Please design the near-side weight for a desk lamp's hollow plastic base. It also ties the base's front wall to its floor.

Datum: the table under the shoulder axis; x back, y up, z from the lamp's middle.

- Floor: y = 10.2, flat from x = 63 to 135. M4 screws enter at x = 88 and 114, z = 28.
- Front wall: inner face from (42, 26) up to (83, 65). M4 screws enter square to it at (65.2, 48.3) and (76.7, 59.5), z = 20.
- Rear wall: from (94, 66) down to (140, 24). Corners have 8 mm radius.
- Side cover: rests on the block at z = 43, with M4 screws at (54, 28), (89.5, 59) and (130, 19).
- Another weight reaches z = 12.5.

Screws reach 6.4 mm in, the cover's 9.4. Posing the arm puts 1.2 N m into the front wall. Weight: at least 0.65 kg, centred 80 mm or more behind the datum. Indoor use; 100 a year.

The hollow is small for 0.65 kg, so I use mild steel and fill it. A 30 mm plate reaches from z = 13 to the cover at z = 43. The outline has about 3,230 mm² of area, so the block weighs 3,230 x 30 x 7.85 / 10⁶ = 0.76 kg before drilling, centred 93 mm behind the datum.

Flame cutting gives the outline. Only the two sides that bear on front wall and floor are milled, since they set the angle between the walls and carry the 1.2 N m. The rough rear and top edges stay 1.5 mm off the shell. Straight cuts stand in for the hollow's rounded corners.

A chin runs forward to (49, 23) to give the cover's first screw metal to bite in. All seven threads are M4 and 11 mm deep, so the 9.4 mm screws don't bottom and one tap setting serves. Zinc plating keeps rust off indoors.

CAD program (build123d, mm):

```python
"""Near ballast. A steel block that ties the base's front to its floor, and carries a cover."""

from dataclasses import dataclass
from math import cos, degrees, radians, sin, tan
from build123d import *

PITCH = {3: 0.5, 4: 0.7}  # ISO metric coarse threads


def polar(length, angle):
    return Vector(length * cos(radians(angle)), length * sin(radians(angle)))


SHEET = 8
WIDTH = 96  # base and upper arm
TIGHT_RADIUS = SHEET  # inside the base's apex and tail and the upper arm's neck: the least for hot bending
RIBS = 16
RIB_PITCH = 360 / RIBS
HUB_LENGTH = 22
WASHER = 1  # thickness of a friction washer
STOP_PLAY = 0.4  # groove over pin
SPOT_FACE_DEPTH = 1


@dataclass
class Joint:
    """Two hubs in the fingers of one link, and between them the barrel of the other."""
    seat: float  # inside the curls
    root: float  # diameter under the ribs
    notch: float  # width between two ribs
    mouth: float  # the hub's outer bore
    journal: float  # the hub's inner bore
    journal_length: float  # at elbow and wrist it ends short of the hub's screws
    bore: float  # the barrel's bore
    relief: float  # diameter of the recesses that lighten the barrel
    recesses: tuple  # where each begins and ends; the wall between them takes the screws or the lamp tube
    shoulders: float  # the barrel's length between its journals
    finger: float  # width of a finger
    recess: float  # of the crossbar below the hub's face
    bar_angle: float
    hub_angle: float  # the middle between a hub's two screws, one of which stands near the finger's root
    spread: float  # of those screws, to each side
    barrel_angle: float  # the middle between the barrel's screws, or where the neck stands
    pin: tuple  # the stop pin's diameter and length
    disc: tuple  # DIN 2093: series, thickness, free height, and force at three quarters of its travel
    squeeze: float  # of each disc spring
    travel: tuple  # up and back, down and forward

    @property
    def curl(self):
        """Radius of the strip's middle line round the joint."""
        return (self.seat + SHEET) / 2

    @property
    def screw_seat(self):
        """Radius at which a screw's shoulder bears."""
        return self.seat / 2 - SPOT_FACE_DEPTH

    @property
    def hub_bar(self):
        """The crossbar's angle in the near hub, whose screws lie to both sides of +x."""
        return self.bar_angle - self.hub_angle

    @property
    def hub_z(self):
        return self.shoulders / 2 + WASHER

    @property
    def bar_z(self):
        return self.hub_z + HUB_LENGTH - self.recess

    @property
    def barrel_length(self):
        return self.shoulders + 2 * self.journal_length

    @property
    def finger_z(self):
        return (WIDTH - self.finger) / 2

    @property
    def pin_radius(self):
        return (self.journal + self.root) / 4

    @property
    def pin_angle(self):
        """The pin's place in the groove, whose middle lies opposite the hub's screws."""
        return self.hub_angle + 180 - sum(self.travel) / 2

    @property
    def groove_angle(self):
        """Between the centres of the groove's round ends."""
        return self.travel[1] - self.travel[0] - degrees(STOP_PLAY / self.pin_radius)


SHOULDER = Joint(seat=64, root=57, notch=7, mouth=49, journal=46, journal_length=15, bore=42, relief=54, recesses=((-17, -1), (7, 17)), shoulders=54,
                 finger=18, recess=1.5, bar_angle=176, hub_angle=176 + 3.5 * RIB_PITCH, spread=RIB_PITCH, barrel_angle=181,
                 pin=(3, 10), disc=("A", 0.4, 0.6, 210), squeeze=0.1, travel=(-29, 15))
BEND = TIGHT_RADIUS + SHEET / 2
STAND_OFF = 1  # the feet lift the collars and the lower arm's curl so far off the table
SHOULDER_AT = Vector(0, SHOULDER.curl + SHEET / 2 + STAND_OFF)
FLOOR = 2.2  # the floor's underside, above the table
FRONT_ANGLE = 44
REAR_ANGLE = 41.5
FRONT_LENGTH = 76.5  # from the collar to the apex
FLOOR_TOP = FLOOR + SHEET
FRONT_START = SHOULDER_AT + polar(SHOULDER.curl, FRONT_ANGLE - 90)


def on_front(along, height):
    """A point so far along the front, and so far outside its middle line."""
    return FRONT_START + polar(along, FRONT_ANGLE) + polar(height, FRONT_ANGLE + 90)


APEX = on_front(FRONT_LENGTH, -BEND)
REAR_LENGTH = (APEX.Y - FLOOR_TOP - TIGHT_RADIUS) / sin(radians(REAR_ANGLE))
TAIL = APEX + polar(REAR_LENGTH, -REAR_ANGLE)
COVER = 5  # thickness
COVER_SCREWS = [(54, 28), (89.5, 59), (130, 19)]
BASE_SCREW = 4
BASE_THREAD_DEPTH = 11
BALLAST = 30  # thickness of each side block
BALLAST_GAP = 1.5  # round its flame-cut sides; its milled sides bear on front and floor
BALLAST_NOSE, BALLAST_CHIN, BALLAST_SOLE = 30, (49, 23), 78  # along the front; under the cover's first screw; where it meets the floor
BALLAST_CORNERS = [  # from the nose up the front, and back along the floor
    on_front(BALLAST_NOSE, -SHEET / 2), on_front(FRONT_LENGTH - BALLAST_GAP, -SHEET / 2),
    APEX + polar(TIGHT_RADIUS - BALLAST_GAP, 90 - REAR_ANGLE), *(TAIL + polar(TIGHT_RADIUS - BALLAST_GAP, angle) for angle in (90 - REAR_ANGLE, -REAR_ANGLE / 2)),
    Vector(TAIL.X - BALLAST_GAP, FLOOR_TOP), Vector(BALLAST_SOLE, FLOOR_TOP), Vector(BALLAST_CHIN)]
BAY = WIDTH - 2 * COVER - 2 * BALLAST  # between the side blocks
FLOOR_SCREW_X = (88, 114)
FLOOR_SCREW_Z = (BAY + BALLAST) / 2
FRONT_SCREW_ALONG, FRONT_SCREW_Z = (52, 68), 20  # clear of the collars; they lead the shoulder's torque into the side blocks


def radial(centre, angle, radius, z=0):
    """A place at that radius from an axis across the lamp, its own z pointing outward."""
    return Location(centre + Vector(0, 0, z), (0, 0, angle)) * Location((radius, 0, 0), (0, 90, 0))


def front_screws(height, z):
    return [radial(on_front(along, height), FRONT_ANGLE + 90, 0, z) for along in FRONT_SCREW_ALONG]


def tapped_hole(d, depth):
    """A blind thread below z = 0, with the tap drill's run-out and point."""
    core, drilled = (d - PITCH[d]) / 2, depth + 3 * PITCH[d]
    with BuildPart() as hole:
        with BuildSketch(Plane.XZ):
            Polygon((0, 0), (0, -drilled - core / tan(radians(59))), (core, -drilled), (core, -depth), (d / 2, -depth), (d / 2, 0), align=None)
        revolve(axis=Axis.Z)
    return hole.part


def ballast_threads(way):
    """Into the near (1) or far (-1) block, whose inner face lies on z = 0: from the floor, from the front and from the cover."""
    return [*(radial(Vector(x, FLOOR_TOP), -90, 0, way * (FLOOR_SCREW_Z - BAY / 2)) for x in FLOOR_SCREW_X),
            *front_screws(-SHEET / 2, way * (FRONT_SCREW_Z - BAY / 2)),
            *(Location((x, y, way * BALLAST), (90 - 90 * way, 0, 0)) for x, y in COVER_SCREWS)]


with BuildPart() as block:
    with BuildSketch():
        Polygon(*reversed(BALLAST_CORNERS), align=None)
    extrude(amount=BALLAST)
    with Locations(ballast_threads(1)):
        add(tapped_hole(BASE_SCREW, BASE_THREAD_DEPTH), mode=Mode.SUBTRACT)

result = block.part
```
